Please design the wire terminal for a fused switch. Four go in each unit, 12,000 a year: three at the load ends of the fuses and one for earth.

Origin is the M5 fixing's axis, on the seat. At the fuses the seat is a spring clip's foot, 14.4 mm wide between the legs. A fuse of 20.6 mm diameter lies in line with the terminal, its axis 18.5 mm above the seat. Its end comes 5.95 mm past the fixing, and the terminal must stop it from sliding more than about 1 mm further. The M5 screw head and washer, 4.9 mm high together, must fit below the fuse.

The earth terminal has walls 8.5 mm behind the fixing and 9 mm to one side.

It takes one copper wire, 14 to 6 AWG, entering in line with the fuse and tightened from the front. Current is 30 A.

The side view is the same all the way across, so one aluminium extrusion serves all four places: sawn into 14 mm lengths, drilled, tapped and tin-plated for copper wire.

The profile is a 3 mm tang with a block 13 mm long and 18 mm high. The tang, washer and screw head total 7.9 mm, and the fuse's underside is 8.2 mm up, so they just fit. The block's face stands 6.95 mm from the fixing, which leaves the fuse 1 mm of play and saves a separate stop.

The wire bore is 6.5 mm, centred 7.5 mm up, with 3.75 mm of metal on each side. An M6 binding screw comes down from the top through 7.25 mm of thread. The tapped hole ends in the bore, so the bore's floor stays whole. The grip on 14 AWG, the thinnest wire, needs a pull test.

At the 5.5 mm fixing hole 25.5 mm² remains, or 1.2 A/mm².

The part in OpenSCAD (millimetres):

```openscad
// Lug.

$fn = 96;

ROTOR_Y = 60.5;  // leaves 51 before the load lugs, to bend 6 AWG in
CONTACT_W = 14;
CLIP_GAP = 101.6;
STOPS = 129;
CLIP_W = 13.5;
STOP_Y = -53.5;
FUSE_Y = ROTOR_Y + STOP_Y - STOPS / 2;
CLIP_Y = [for (side = [1, -1]) FUSE_Y + side * (CLIP_GAP + CLIP_W) / 2];
// the lug takes 14 to 6 AWG
TANG = 3;
BLOCK = [13, 18];
WIRE_HOLE = 6.5;
WIRE_Z = 7.5;
BLOCK_Y = FUSE_Y - STOPS / 2 - CLIP_Y[1];
M5 = 5.5;
LUG_PROFILE = [
    [CLIP_W / 2, 0],
    [CLIP_W / 2, TANG],
    [BLOCK_Y, TANG],
    [BLOCK_Y, BLOCK[1]],
    [BLOCK_Y - BLOCK[0], BLOCK[1]],
    [BLOCK_Y - BLOCK[0], 0]
];
BINDER_Y = BLOCK_Y - BLOCK[0] / 2;
eps = 0.01;

difference() {
    rotate([90, 0, 90])
        linear_extrude(CONTACT_W, center = true)
            polygon(LUG_PROFILE);
    translate([0, 0, -eps])
        cylinder(d = M5, h = TANG + 2 * eps);
    translate([0, BINDER_Y, WIRE_Z]) {
        rotate([90, 0, 0])
            cylinder(d = WIRE_HOLE, h = BLOCK[0] + 2 * eps, center = true);
        cylinder(r = 3, h = BLOCK[1]);
    }
}
```
